When a 12 kV disconnector opens, its three blades swing down onto earthed contacts. These stand on a copper plate, which needs a rail across the cabinet.

- The rail lies between two uprights, 1,052 mm apart and 40 mm wide from front to rear.
- The plate lies level on top. Its seat is 40 mm wide, centred 28 mm behind the uprights' front edge.
- Three M10 bolts from below hold it on that centre line, 376, 586 and 796 mm from the left upright. The plate is slotted, so it can be set to the blades.
- Each blade lands with about 80 N, forward and 50 degrees downward. It strikes 102 mm behind the bolts, level with the plate's underside.
- The fault current has its own copper path to earth.
- One per cabinet, 400 a year.

Because copper carries the fault current, this rail only has to hold the plate. Steel angle, 50 x 50 x 4 mm, does that: sawn to 1,052 mm, drilled, and powder coated with the frame it is welded into.

One leg lies level on top and is wide enough for the plate's 40 mm seat. The other hangs down at the front and stiffens it. Three round 11 mm holes are enough, since the plate's slots allow the setting.

The weak point is twist. Each blade's push passes about 96 mm from the heel: 80 x 0.096 = 7.7 N m. The left end then takes 10.2 N m, and over 376 mm an open angle turns by 10,200 x 376/(80,000 x 2,050) = 0.023 rad, or 1.3 degrees. That moves the left contact about 3 mm, and the middle one slightly more, so the blades' landing has to be tested.

CAD program (FreeCAD, mm):

```python
"""Earthing rail, drawn upside down: the plate's seat is the face on z = 0, and the front leg points to +z.
x runs from the rail's middle toward the left upright, y from the uprights' front edge to the rear."""

import FreeCAD as App
import Part
from FreeCAD import Vector

WIDTH = 1100
ANGLE, ANGLE_T = 50, 4
SPAN = WIDTH - 2 * ANGLE_T
MULLION_D = 20
CENTRE_X = 610
PHASE_PITCH = 210
PHASE_X = [CENTRE_X + k * PHASE_PITCH for k in (-1, 0, 1)]
EARTHING_Y = 568
EARTHING_RAIL_Y = 540
CLEAR = {3: 3.4, 4: 4.5, 5: 5.5, 6: 6.6, 8: 9, 10: 11, 12: 13.5}


def angle_section(u, v):
    """Steel angle with its heel at the origin and legs to u and v."""
    tu, tv = (ANGLE_T if leg > 0 else -ANGLE_T for leg in (u, v))
    corners = [(0, 0), (u, 0), (u, tv), (tu, tv), (tu, v), (0, v), (0, 0)]
    return Part.Face(Part.makePolygon([Vector(0, y, z) for y, z in corners]))


length = SPAN - 2 * MULLION_D
d = CLEAR[10]
spots = [(WIDTH / 2 - x, EARTHING_Y - EARTHING_RAIL_Y) for x in PHASE_X]

section = angle_section(ANGLE, ANGLE).translated(Vector(-length / 2, 0, 0))
rail = section.extrude(Vector(length, 0, 0))
holes = [Part.makeCylinder(d / 2, ANGLE_T, Vector(x, y, 0)) for x, y in spots]

result = rail.cut(holes)
Part.show(result)
```
